- Seals a toilet supply hose against the fill valve under the tank.
- The fill valve's mouth is 15 to 18 mm across, depending on its make.
- Datum: the floor of the coupling nut, which is 21.9 mm across inside. On the floor lies the hose fitting's collar, 12.8 mm across and 1.2 mm high.
- From the collar rises an 8 mm stem. It ends in a 10 mm head, whose underside is 9.5 mm above the floor. The washer must stay on when the hose is loose.
- The nut is tightened by hand only.
- Cold chlorinated water, 20 bar at peak.

A flat washer would need a good end face on every fill valve. A cone finds its own line in any mouth: it narrows from 20 to 13.5 mm over 5 mm of height, which covers 15 to 18 mm with some to spare. Little force is needed for a line of contact, so a hand can make it tight.

EPDM suits chlorinated water and stretches enough to go over the 10 mm head. The 7.2 mm bore then grips the 8 mm stem, sealing there too, and the 9.5 mm height fills the space under the head.

A recess, 12.4 mm across and 1.2 mm deep, fits over the collar, so the base lies flat on the nut's floor and is pushed directly by it. The washer is compression moulded and parted at that base, away from the sealing cone.

CAD program (FreeCAD, mm):

```python
"""Cone washer. z = 0 lies on the toilet nut's floor; the cone seals in the mouth of the fill valve's shank."""

import FreeCAD as App
import Part
from FreeCAD import Vector

STRETCH = 0.4  # on diameter, where the recess sits on the collar; the bore has twice as much on the stem
COLLAR_D = 12.8
COLLAR_T = 1.2
NOSE_D = 8
CONE_D = 20
CONE_TIP_D = 13.5
CONE_H = 9.5
CONE_BASE = 4.5


def half_section(*points):
    """The half section of a round piece, from (diameter, height) points."""
    corners = [Vector(d / 2, 0, z) for d, z in points]
    return Part.Face(Part.makePolygon(corners + corners[:1]))


bore, recess = NOSE_D - 2 * STRETCH, COLLAR_D - STRETCH
washer = half_section(
    (recess, 0),
    (CONE_D, 0),
    (CONE_D, CONE_BASE),
    (CONE_TIP_D, CONE_H),
    (bore, CONE_H),
    (bore, COLLAR_T),
    (recess, COLLAR_T),
).revolve(Vector(0, 0, 0), Vector(0, 0, 1), 360)

result = washer
Part.show(result)
```
